Inductive sensors in the floor of a linear module must notice the moving carriage, and this is the target they see. It hangs under a housing 40 mm wide and 48 mm long, on two M3 threads 25 mm apart that lie 27 mm behind the housing's front face. Just ahead of that face the nut's flange hangs 4 mm lower than the housing. The sensors' faces are 5 mm below the housing, 9 to 19 mm to one side of the middle, with a range of 4 mm. The home sensor must stay switched from its own point to the end stop, 47 mm further on, so that the controller knows which side it is on. No load, dry air, 300 a year.

An inductive sensor sees steel best, so this is a plain laser-cut plate of DC01, tumbled and zinc plated against rust.

Its length comes from the home signal. To cover the sensor over 47 mm of further travel it is 52 mm long, with 5 mm to spare. It starts 1 mm behind the housing's front face, clear of the nut's flange, and sticks out 5 mm at the back. The 38 mm width reaches 19 mm from the middle, just to the sensors' outer edge.

The thickness of 3 mm leaves a 2 mm air gap, half the sensors' range. It also takes the countersinks for the two M3 screws, 1.7 mm deep, so no head stands down into the gap. The corners are rounded to 3 mm.

The model, in FreeCAD:

```python
"""Sensor flag, drawn the way up that it hangs. The origin is the middle of its underside, 27 mm behind the housing's front face and 3 mm below the housing."""

import FreeCAD as App
import Part
from FreeCAD import Vector

FLAG_W = 38
FLAG_L = 52
FLAG_T = 3
FLAG_SCREW_X = 12.5
CLEARANCE = {3: 3.4, 4: 4.5, 5: 5.5, 6: 6.6}
COUNTERSINK = {3: 6.8, 4: 9}
SIDES = (-1, 1)


def countersink(size, depth, mouth):
    """Cutter for a countersunk screw hole that goes up from its mouth."""
    d = CLEARANCE[size]
    hole = Part.makeCylinder(d / 2, depth, mouth)
    sink = Part.makeCone(COUNTERSINK[size] / 2, d / 2, (COUNTERSINK[size] - d) / 2, mouth)
    return [hole, sink]


flag = Part.makeBox(FLAG_W, FLAG_L, FLAG_T, Vector(-FLAG_W / 2, -FLAG_L / 2, 0))
corners = [e for e in flag.Edges if e.BoundBox.ZLength > FLAG_T / 2]
flag = flag.makeFillet(FLAG_T, corners)

for s in SIDES:
    for cutter in countersink(3, FLAG_T, Vector(s * FLAG_SCREW_X, 0, 0)):
        flag = flag.cut(cutter)

result = flag.removeSplitter()
Part.show(result)
```
